Cables and pipes run along the cabin floor of a submersible, just where the crew step between the seats. They need a guard.

- Loom: up to 90 mm wide and 46 mm high, running fore and aft along the cabin's middle line. It reaches 47 mm to port of that line.
- Length to protect: about 400 mm. Some cables drop into the loom from above, 203 mm aft of the guard's centre.
- Floor: flat, with two tapped M6 holes, 69 mm either side of the middle line, at the guard's centre. The screws are M6 × 12 and need at least 8 mm in the floor.
- Seat bases stand 170 mm apart, on either side. The seat pans on them, 80 mm over the floor, are only 110 mm apart.
- Load: 1,000 N from one foot, anywhere on top.
- No sharp folds against the cables. It comes off for cable work. One a year.

A folded hat section does it in one piece: top, two walls and two feet. Laser-cut and bent from 3 mm S355, it needs no welding.

Inside it is 98 mm wide and 59 high, which leaves 2 mm beside the loom on its port side and 13 above. All four bends have a 6 mm inside radius, so no sharp fold touches a cable. With its 26 mm flat feet it is 168 mm wide, and just fits between the seat bases. It doesn't pass between the seat pans, so it goes in before the seats.

The guard's feet bear on the floor from their bends outward, so the span is 116 mm. If a foot's load spreads over 100 mm of length, the top sees 1,000 × 0.116 / 4 = 29 N m at worst, with the guard's feet taken as free to slide. On 3 mm plate that is 193 MPa, 54% of yield.

It is 400 mm long, and so ends 3 mm short of the cables that drop in. One 6.6 mm hole in the middle of each foot is enough, since the load presses it onto the floor, and two screws free it once the seats are off.

CAD program (CadQuery, mm):

```python
"""Loom cover."""

import cadquery as cq

CLEAR = {3: 3.4, 4: 4.5, 5: 5.5, 6: 6.6, 8: 9, 10: 11, 12: 13.5, 16: 17, 20: 22, 24: 25}
SIDES = (1, -1)

STOOL_T = 3
HAT_FOOT = 26
HAT_SCREW = 17
LOOM_COVER = (104, 400, 62)
LOOM_COVER_SCREWS = [(s * (LOOM_COVER[0] / 2 + HAT_SCREW), 0) for s in SIDES]


def hat(size, t):
    """A bent hat strip that stands on z = 0, with bends of inner radius 2 t."""
    length, width, height = size
    outer = length / 2
    inner = outer - t
    crown = outer - 3 * t
    foot = outer + 2 * t
    end = foot + HAT_FOOT
    low, high = 3 * t, height - 3 * t
    return (
        cq.Workplane("XZ")
        # underside
        .moveTo(-end, 0)
        .lineTo(-foot, 0)
        .tangentArcPoint((-inner, low), relative=False)
        .lineTo(-inner, high)
        .tangentArcPoint((-crown, height - t), relative=False)
        .lineTo(crown, height - t)
        .tangentArcPoint((inner, high), relative=False)
        .lineTo(inner, low)
        .tangentArcPoint((foot, 0), relative=False)
        .lineTo(end, 0)
        # top side
        .lineTo(end, t)
        .lineTo(foot, t)
        .tangentArcPoint((outer, low), relative=False)
        .lineTo(outer, high)
        .tangentArcPoint((crown, height), relative=False)
        .lineTo(-crown, height)
        .tangentArcPoint((-outer, high), relative=False)
        .lineTo(-outer, low)
        .tangentArcPoint((-foot, t), relative=False)
        .lineTo(-end, t)
        .close()
        .extrude(width / 2, both=True)
    )


result = (
    hat(LOOM_COVER, STOOL_T)
    .copyWorkplane(cq.Workplane("XY", origin=(0, 0, STOOL_T)))
    .pushPoints(LOOM_COVER_SCREWS)
    .hole(CLEAR[6], STOOL_T + 6)
)
```
